A drone's nose camera turns in a pod between two cheeks. This is the pod's front half, which holds the camera and takes the drive.
- Datum: middle of the tilt axis, which is x; the lens looks along −y.
- Cheeks: inner faces at x ±11.2 mm; bearing seats 4.55 mm in diameter, ending at x ±12.5.
- Drive gear at x 12.8 to 14.6: bore 3.6 mm, flat 1.3 mm from the axis toward −y, up to 25 mN m.
- Camera: board 11 mm square, front face at y −3.2; holder 8.5 mm square; lens 7 mm across, ending at y −12.6. Its 1.2 mm cable leaves through the right bearing.
- Rear half: meets at y 0; two 1.4 mm thread-forming screws at (x, z) = (7.6, 4.4) and (−7.6, −4.4).
- Lens bezel: slides over a 16 mm neck ending at y −11.9; its 1.2 mm pin sits 5.4 above the axis.
- Half a turn of travel.
- 200,000 a year.

The joint runs through the tilt axis, so the camera drops in from behind and each half leaves its mould straight. ABS takes the screws and glue well. The shell is half a barrel, 10.5 mm in radius and 21.6 mm wide, with 1.2 mm walls.

Torque enters on the left, so that trunnion is a full round belonging to this half alone; a split one would load the joint. It ends in a shaft with a flat, 3.68 mm across, which grips the gear by 0.08 mm. At 25 mN m the shear stress stays under 5 MPa.

The right trunnion carries no drive. It is split between the halves and hollow, 2.4 mm inside, so the cable is laid in rather than threaded.

Four ribs key the lens holder from above and below, near its corners, and set the camera square before it is glued. A 7.2 mm hole clears the lens.

The model, in CadQuery:

```python
"""Pod front."""

import math
import cadquery as cq

DRAFT = 1.0
RIB_DRAFT = 0.6
SEAT_PLAY, LEAD_IN = 0.08, 0.3
SLOPE = math.tan(math.radians(DRAFT))
RECESS_X = 11.2
PILOT_D = 1.1
PILOT_L = 3.6
BOSS_D = 3.1
POD_R, POD_X, POD_EDGE_R, POD_WALL, NECK_D, NECK_Y = 10.5, 10.8, 1.5, 1.2, 16, -11.9
BEZEL_PIN_D, BEZEL_PIN_R = 1.2, 5.4  # the pin keeps the bezel from turning on the neck
TRUNNION_D = 4.4
TRUNNION_BORE = 2.4
POD_SCREWS = ((7.6, 4.4), (-7.6, -4.4))  # x, z
CAMERA_Y = -3.2
HOLDER_W = 8.5
LENS_D = 7
CAMERA_RIB_X = 3.4  # four ribs key the lens holder at its corners, and the camera is glued to them
GEAR_X = 12.8
GEAR_W = 1.8
GEAR_BORE = 3.6
GEAR_FLAT = 1.3
GEAR_GRIP = 0.08


def block(xs, ys, tip, root, draft, radius=0):
    """A rib, pad or pocket along z that has these sizes at its tip and widens by draft toward its root."""
    (x0, x1), (y0, y1), sections = sorted(xs), sorted(ys), []
    for z, g in ((tip, 0), (root, abs(root - tip) * math.tan(math.radians(draft)))):
        section = cq.Sketch().rect(x1 - x0 + 2 * g, y1 - y0 + 2 * g)
        if radius:
            section = section.vertices().fillet(radius + g).reset()
        sections.append(section.moved(cq.Location(cq.Vector((x0 + x1) / 2, (y0 + y1) / 2, z))))
    return cq.Workplane("XY").placeSketch(*sections).loft(ruled=True)


def pin(x, y, d, tip, root, draft=RIB_DRAFT):
    """A boss or cored hole along z that is d across at its tip and widens by draft toward its root."""
    plane, length = cq.Plane((x, y, tip), xDir=(1, 1, 0), normal=(0, 0, root - tip)), abs(root - tip)
    if draft:
        solid = cq.Solid.makeCone(d / 2, d / 2 + length * math.tan(math.radians(draft)), length)
    else:
        solid = cq.Solid.makeCylinder(d / 2, length)
    return cq.Workplane(obj=solid.moved(cq.Location(plane)))


def across(width, middle=0):
    return middle - width / 2, middle + width / 2


def along_y(body):
    """Lays a feature drawn along z along y: its z becomes y, and its y becomes -z."""
    return body.rotate((0, 0, 0), (1, 0, 0), -90)


def along_x(body):
    return body.rotate((0, 0, 0), (0, 1, 0), 90)


def front_half(body, y=0):
    """Keeps what lies in front of y, toward -y."""
    return body.intersect(
        cq.Workplane("XY").box(40, 20 + y, 40, centered=(True, False, True)).translate((0, -20, 0))
    )


def barrel(inset):
    """The pod's front half as a solid; with an inset, the room in it."""
    x, r, edge = POD_X - inset, POD_R - inset, POD_EDGE_R - 0.9 * inset
    profile = (
        cq.Sketch()
        .polygon([(-x, 0), (x, 0), (x - 2 * r * SLOPE, r), (2 * r * SLOPE - x, r), (-x, 0)])
        .vertices(">Y")
        .fillet(edge)
        .reset()
    )
    body = cq.Workplane("XY").placeSketch(profile).revolve(360, (0, 0, 0), (1, 0, 0))
    neck = along_y(pin(0, 0, NECK_D - 2 * inset, NECK_Y + inset, -5, DRAFT))
    return front_half(body, inset).union(neck)


def idle_trunnion():
    """Half of the hollow trunnion through which the camera's lead leaves."""
    return front_half(
        along_x(pin(0, 0, TRUNNION_D, -GEAR_X, -POD_X + 0.6, 0))
        .union(along_x(pin(0, 0, TRUNNION_D + 2, -RECESS_X + 0.1, -POD_X + 0.6, 0)))
    )


def d_shaft(d, flat, start, end):
    """A shaft along x with a flat toward -y."""
    return (
        along_x(pin(0, 0, d, start, end, 0))
        .cut(
            cq.Workplane("XY")
            .box(end - start, d, 2 * d, centered=(False, False, True))
            .translate((start, -flat - d, 0))
        )
        .faces(">X")
        .edges()
        .chamfer(LEAD_IN)
    )


room = barrel(POD_WALL)
for x, z in POD_SCREWS:
    room = room.cut(
        along_y(
            block(
                (x - math.copysign(BOSS_D / 2, x), 1.7 * x),
                across(BOSS_D, -z),
                0,
                -12,
                RIB_DRAFT,
                BOSS_D / 2 - 0.1,
            )
        )
    )
for x in (CAMERA_RIB_X, -CAMERA_RIB_X):
    for s in (1, -1):
        room = room.cut(
            along_y(
                block(
                    across(POD_WALL, x),
                    (s * (HOLDER_W / 2 + SEAT_PLAY), s * POD_R),
                    CAMERA_Y,
                    -12,
                    RIB_DRAFT,
                )
            )
        )
room = room.union(
    along_y(block(across(HOLDER_W), across(HOLDER_W), CAMERA_Y - LEAD_IN - SEAT_PLAY, CAMERA_Y + 0.1, 45))
)

pod = (
    barrel(0)
    .cut(room)
    .union(idle_trunnion())
    .union(along_x(pin(0, 0, TRUNNION_D, POD_X - POD_WALL + 0.05, GEAR_X, 0)))
    .union(d_shaft(GEAR_BORE + GEAR_GRIP, GEAR_FLAT + GEAR_GRIP / 2, GEAR_X, GEAR_X + GEAR_W))
    .union(front_half(along_x(pin(0, 0, TRUNNION_D + 2, POD_X - 0.6, RECESS_X - 0.1, 0))))
    .cut(along_x(pin(0, 0, TRUNNION_BORE, -GEAR_X - 1, -8.9, 0)))
)
for z, d in ((0, LENS_D), (BEZEL_PIN_R, BEZEL_PIN_D)):
    pod = pod.cut(along_y(pin(0, -z, d + 0.2, NECK_Y - 1, NECK_Y + 2, 0)))
for x, z in POD_SCREWS:
    pod = pod.cut(along_y(pin(x, -z, PILOT_D - 0.05, -PILOT_L, 1)))

result = pod
```
